- Two moulded plastic jaws of a small hand clip swing 23° against each other on this pin.
- Their four lugs sit side by side. From the clip's lower face they take up, in mm: jaw A 0.06 to 1.95, jaw B 2.05 to 4.95, jaw A 5.05 to 7.95, jaw B 8.05 to 9.94.
- All holes are moulded at 1.85 mm, give or take 0.05.
- The pin must stay put in jaw A and let jaw B turn freely; a stiff hinge would stop the spring from closing the clip.
- It goes in from the lower face, with the spring already pushing the jaws out of line.
- It may stand out 0.2 mm at most on either side.
- Worst load: 36 N across the hinge, in a hard pinch.
- Dry indoor use, touched by fingers.
- 200,000 a year.

Load hardly matters here: 36 N over the 2.27 mm² section of a 1.7 mm pin is 16 MPa in shear. Free running sets the diameter. Stock 1.7 mm wire leaves 0.15 mm of play in a 1.85 mm hole, and still 0.07 mm if the hole is 0.05 mm small and the pin 0.03 mm large.

Stainless steel 304 needs no plating against damp fingers. The pin is cut from wire and chamfered on a cold header, knurled and tumbled, which leaves little waste.

Only the trailing end grips. The header upsets it to 1.87 mm and its knurl is rolled up to 2.0 mm over the crests, so it bites into jaw A's outer lug. It is 1.5 mm long and ends 0.45 mm short of that lug's inner face, so it never touches jaw B. The leading end tapers to 1.5 mm over 0.3 mm, to find holes that the spring has pushed out of line. At 10 mm long, the pin ends almost flush on both sides.

The part in CadQuery (millimetres):

```python
"""Hinge pin."""

import cadquery as cq

WIDTH = 10
PIN_D = 1.7  # stock wire; it runs free in the holes as moulded
KNURL_D, KNURL_LENGTH = 1.87, 1.5  # before rolling, which raises its crests to 2
PIN_LEAD = (0.1, 0.3)


def pin_profile():
    """(r, z) from the knurled end to the chamfered end, which goes in first."""
    shank, knurl, (inset, lead) = PIN_D / 2, KNURL_D / 2, PIN_LEAD
    return [(0, 0), (knurl, 0), (knurl, KNURL_LENGTH), (shank, KNURL_LENGTH + lead), (shank, WIDTH - lead), (shank - inset, WIDTH), (0, WIDTH)]


pin = cq.Workplane("XZ").polyline(pin_profile()).close().revolve(360, (0, 0, 0), (0, 1, 0))

result = pin
```
